A navigation scanner of 150 g must stand level inside a robot's sensor head, on a seat 463 mm above the floor and 290 mm ahead of the robot's vertical axis; its 50 mm square base has M3 threads on a 40 mm square, open from below. The head offers four M4 inserts facing forward, 252 mm ahead of the axis, 18 mm to each side, at heights of 445 and 424 mm, and the lower two screws also clamp a camera's bracket from the front. The front cover's inside has a radius of 321.5 mm about the axis; the robot crosses sills indoors, and 50 brackets are needed a year.

One level seat and one upright face call for an angle, laser-cut from 3 mm 5052-H32 and bent once. No tool is needed for it.

The level leg is 64 mm long and 56 mm wide, 3 mm more than the scanner's base on each side. Its front corners reach a radius of 317 mm, 4 mm inside the cover. The upright leg is 47 mm high and lies on all four inserts, so the bracket can't twist on two screws.

The nearest scanner holes lie 18 mm from the upright's back face, and the upper fixing holes 18 mm below the seat. With an inner bend radius of 4 mm, all screw heads sit on flat metal.

Strength is no issue: 1.5 N at 38 mm gives under 1 MPa. The bend's angle matters more, because half a degree moves the beam 87 mm at 10 m. It has to be checked on assembly.

CAD program (CadQuery, mm):

```python
"""Scanner bracket. Lies on all four inserts; the lower screws hold the camera's bracket too.

The solid has its own origin: x = 0 is the inserts' face, 252 ahead of the robot's axis, and z = 0 the scanner's seat, 463 above the floor. The robot's front is toward -x.
"""

import cadquery as cq

SCANNER_X = -290
SCANNER_Z = 463
SCANNER_BASE = 50
SCANNER_HOLES = 40
BOSS_X, BOSS_Y, SCANNER_BOSS_Z, CAMERA_BOSS_Z, SCANNER_SHEET = -252, 18, 445, 424, 3
THICK_BEND = 4
CLEAR = {3: 3.4, 4: 4.5, 5: 5.5, 6: 6.6}
SIDES = (-1, 1)

SCANNER_PATH = [(SCANNER_X - BOSS_X - 26, -SCANNER_SHEET / 2), (-SCANNER_SHEET / 2, -SCANNER_SHEET / 2), (-SCANNER_SHEET / 2, CAMERA_BOSS_Z - SCANNER_Z - 8)]


def folded(path, t, bend_r, width):
    """A strip of sheet along a middle line in x and z, as wide as width along y."""
    (x0, _), (x, z), (_, z0) = path
    x, z = x + t / 2, z + t / 2
    r = bend_r + t
    return (
        cq.Workplane("XZ")
        .moveTo(x0, z)
        .lineTo(x - r, z)
        .tangentArcPoint((x, z - r), relative=False)
        .lineTo(x, z0)
        .lineTo(x - t, z0)
        .lineTo(x - t, z - r)
        .tangentArcPoint((x - r, z - t), relative=False)
        .lineTo(x0, z - t)
        .close()
        .extrude(width / 2, both=True)
    )


SENSOR_BOSSES = [(s * BOSS_Y, z) for z in (SCANNER_BOSS_Z, CAMERA_BOSS_Z) for s in SIDES]

scanner_holes = (
    cq.Workplane("XY")
    .center(SCANNER_X - BOSS_X, 0)
    .rarray(SCANNER_HOLES, SCANNER_HOLES, 2, 2)
    .circle(CLEAR[3] / 2)
    .extrude(-SCANNER_SHEET)
)
boss_holes = (
    cq.Workplane("YZ")
    .pushPoints([(y, z - SCANNER_Z) for y, z in SENSOR_BOSSES])
    .circle(CLEAR[4] / 2)
    .extrude(-SCANNER_SHEET)
)

result = (
    folded(SCANNER_PATH, SCANNER_SHEET, THICK_BEND, SCANNER_BASE + 6)
    .cut(scanner_holes)
    .cut(boss_holes)
)
```
